- Presses up against the underside of a table and must not scratch it or turn on it.
- Datum: the centre of a 9 mm acetal ball on the end of a clamp screw. The ball is cut flat 3.3 mm below its centre, and the 6 mm screw starts just under that.
- The pad goes on by being pushed over the ball, stays on by itself, and swivels freely to lie flat.
- Fully open, the clamp's boss stands 3.4 mm below the datum and the upper jaw 40 mm above it; a 25 mm table must still slide in with ease.
- The clamp's spine is 23.5 mm from the axis.
- Thrust: 300 N.
- Cheap, for indoor use, 200,000 a year.

Polypropylene springs well and is kind to a table, so one injection moulding can be both disc and snap socket.

The disc is 24 mm across and 3 mm thick. Less its central recess it has about 380 mm², so 300 N presses with 0.8 MPa. Its face is 9.5 mm above the ball's centre, which leaves 30.6 mm for the table.

The hub holds a 9.2 mm spherical socket with an 8.3 mm mouth, 0.7 mm smaller than the ball. Two slits, 6 mm deep, let it spring open, and the mouth flares to 9 mm to lead the ball in. The hub ends 2.8 mm below the centre, 0.6 mm short of the boss.

The 1.8 mm recess leaves 3.1 mm of plastic over the socket, close to the disc's own thickness. In the mould a sleeve round the hub draws first, so that the hub can spring off its core pin.

The part in CadQuery (millimetres):

```python
"""Pad."""

from math import radians, sqrt, tan
import cadquery as cq

DRAFT = 1
FACE_DRAFT = 3
SWIVEL_D = 9
PAD_D, PAD_Z, PAD_T, PAD_SEAM = 24, 6.5, 3, 1
HUB_D, HUB_FILLET, HUB_STEP, HUB_STEP_Z, HUB_END_D, HUB_Z = 13, 0.5, 0.3, 2, 11.5, -2.8
SLIT_W, SLIT_H = 1.5, 6
SOCKET_D, SOCKET_MOUTH_D = 9.2, 8.3
RECESS_D, RECESS_FLOOR_D, RECESS_DEPTH = 9, 7, 1.8


def on_ball(diameter, known):
    """The other coordinate of a point on a ball's outline."""
    return sqrt((diameter / 2) ** 2 - known**2)


def lean(height, angle=DRAFT):
    return height * tan(radians(angle))


r, socket, top = PAD_D / 2, SOCKET_D / 2, PAD_Z + PAD_T
barb = (SOCKET_MOUTH_D / 2, -on_ball(SOCKET_D, SOCKET_MOUTH_D / 2))
step = HUB_D / 2 - lean(PAD_Z - HUB_STEP_Z, FACE_DRAFT)
pad = (
    cq.Workplane("XZ")
    .moveTo(*barb)
    .lineTo(SWIVEL_D / 2, HUB_Z)
    .lineTo(HUB_END_D / 2, HUB_Z)
    .lineTo(step - HUB_STEP, HUB_STEP_Z)
    .lineTo(step, HUB_STEP_Z)
    .lineTo(HUB_D / 2, PAD_Z)
    .lineTo(r - lean(PAD_SEAM, FACE_DRAFT), PAD_Z)
    .lineTo(r, PAD_Z + PAD_SEAM)
    .lineTo(r - lean(PAD_T - PAD_SEAM, FACE_DRAFT), top)
    .lineTo(RECESS_D / 2, top)
    .lineTo(RECESS_FLOOR_D / 2, top - RECESS_DEPTH)
    .lineTo(0, top - RECESS_DEPTH)
    .lineTo(0, socket)
    .threePointArc((socket, 0), barb)
    .close()
    .revolve(360, (0, 0, 0), (0, 1, 0))
)
pad = (
    pad.edges("%CIRCLE")
    .filter(lambda e: abs(e.radius() - HUB_D / 2) < 1e-4)
    .fillet(HUB_FILLET)
)

# two slits let the hub spring over the ball
slit_top = SLIT_W / 2 - lean(SLIT_H, FACE_DRAFT)
slits = (
    cq.Workplane("YZ")
    .polyline([
        (-SLIT_W / 2, HUB_Z),
        (SLIT_W / 2, HUB_Z),
        (slit_top, HUB_Z + SLIT_H),
        (-slit_top, HUB_Z + SLIT_H),
    ])
    .close()
    .extrude(HUB_D, both=True)
)

result = pad.cut(slits)
```
